An indoor robot needs ballast in its nose that also joins castor and mast to the chassis. Datum: the castor's axis on the chassis's top face; x rearward, z up, mm.

- Castor: 36 head seats at z 15; M8 stem 15 long, lock nut 9.2 high. The tray's well round it rises to z 14.7: 71.4 across at z 0, 45 at the top.
- Chassis: M5 threads at x 10 and 40, y ±56; 3 mm dowels, 3 proud, at x 25, y ±56.
- Two mast cheeks, 3 thick, stand at z 20: M5 × 8 screws at x 8 and 46, y ±41; 3 mm dowels at x 4 and 50, y ±33. They bring 20 N m, fore and aft.
- Keep clear: a sensor from x −32 forward; 16 × 26 sensor boards at x −19, y ±45, turned 35°; 14 mm posts at x 58, y ±73; 11 mm posts at x 68, y ±22; 7 mm screw heads at x 66, y ±43.
- At least 1 kg. 2,000 a year.

Ballast in this little room means steel, and the seats at z 0 and z 20 make it a 20 mm plate. S235 is laser-cut to an outline that narrows between the front sensors and steps in at the posts. That leaves about 147 cm³, or 1.15 kg.

A 74 mm recess, milled 15 deep from below, clears the well by just over 1 mm a side. Its 5 mm floor suits the castor's stem: 5 plus a 9.2 nut uses 14.2 of the 15 mm. The recess runs out through the narrow front edge, so the nose there is only that floor.

The cheeks' screws get blind M5 threads 8 deep. At 20 N m over 38 mm each screw sees about 260 N on 5 mm of thread. The front cheek dowels stand over the recess, so their holes open into it. The lower dowel holes are countersunk, since the plate is lowered onto its pins. Zinc plating keeps off rust.

CAD program (CadQuery, mm):

```python
"""Nose weight. A thick plate on the chassis. The castor seats in its recess, and the mast's cheeks stand on it.

The origin lies on the plate's underside, 196 behind the castor's axis. The cheeks' holes count from the mast's foot pin at FOOT_X.
"""

import cadquery as cq

SIDES = (-1, 1)


def both_sides(places):
    """Each place (x, y, ...) on the left and on the right."""
    return [(x, side * y, *rest) for x, y, *rest in places for side in SIDES]


CASTOR_X = -196
FOOT_X = -178
CLEAR = {2: 2.4, 2.2: 2.5, 3: 3.4, 3.5: 4, 4: 4.5, 5: 5.5, 6: 6.6, 8: 8.4}
CHASSIS_EDGE = [(CASTOR_X, 68), (-150, 84), (-150, 62), (-126, 62), (-112, 70), (-56, 78), (33, 78)]
CHASSIS_CORNER = 4
DOWEL = (3, 8, 0.6)  # ISO 8752: across, long, wall
DOWEL_MOUTH = 4  # the countersink of a hole that is lowered onto its dowel
WEIGHT_EDGE = [(-222, 14), (-210, 26), (CASTOR_X, 44), *CHASSIS_EDGE[:3], (-136, CHASSIS_EDGE[2][1])]
WEIGHT_T, WEIGHT_RECESS_D, WEIGHT_RECESS_DEPTH = 20, 74, 15
WEIGHT_BOLTS, WEIGHT_DOWELS = both_sides([(-186, 56), (-156, 56)]), both_sides([(-171, 56)])
WEIGHT_DOWEL_DEPTH, WEIGHT_TAP_DEPTH, WEIGHT_CORE_DEPTH = 7, 8, 11
CHEEK_SCREWS = [(-10, 41), (28, 41)]
CHEEK_DOWELS = [(-14, 33), (32, 33)]


def drilled_hole(d, depth):
    """A blind hole down from z = 0, with the drill's point."""
    return (
        cq.Workplane("XZ")
        .polyline([(0, 0), (d / 2, 0), (d / 2, -depth), (0, -depth - 0.3 * d)])
        .close()
        .revolve(360, (0, 0, 0), (0, 1, 0))
        .val()
    )


MAST_BOLTS = both_sides([(FOOT_X + x, y) for x, y in CHEEK_SCREWS])
MAST_DOWELS = both_sides([(FOOT_X + x, y) for x, y in CHEEK_DOWELS])

core = drilled_hole(4.2, WEIGHT_CORE_DEPTH)
dowel_hole = drilled_hole(DOWEL[0], WEIGHT_DOWEL_DEPTH)

weight = (
    cq.Workplane("XY")
    .polyline([*WEIGHT_EDGE, *[(x, -y) for x, y in WEIGHT_EDGE[::-1]]])
    .close()
    .extrude(WEIGHT_T)
    .edges("|Z")
    .fillet(CHASSIS_CORNER)
    .cut(cq.Workplane("XY").moveTo(CASTOR_X, 0).circle(WEIGHT_RECESS_D / 2).extrude(WEIGHT_RECESS_DEPTH))
)

weight = (
    weight.faces(">Z")
    .workplane(origin=(0, 0, 0))
    .pushPoints([(CASTOR_X, 0)])
    .hole(CLEAR[8])
    .pushPoints(WEIGHT_BOLTS)
    .hole(CLEAR[5])
    .pushPoints(MAST_BOLTS)
    .cutEach(lambda at: core.moved(at), True)
    .pushPoints(MAST_BOLTS)
    .hole(5, WEIGHT_TAP_DEPTH)  # M5
    .pushPoints(MAST_DOWELS)
    .cutEach(lambda at: dowel_hole.moved(at), True)
)

weight = (
    weight.faces("<Z")
    .workplane(origin=(0, 0, 0))
    .pushPoints(WEIGHT_DOWELS)
    .cutEach(lambda at: dowel_hole.moved(at), True)
    .faces("<Z")
    .edges(cq.selectors.RadiusNthSelector(0))
    .chamfer((DOWEL_MOUTH - DOWEL[0]) / 2)
)

result = weight
```
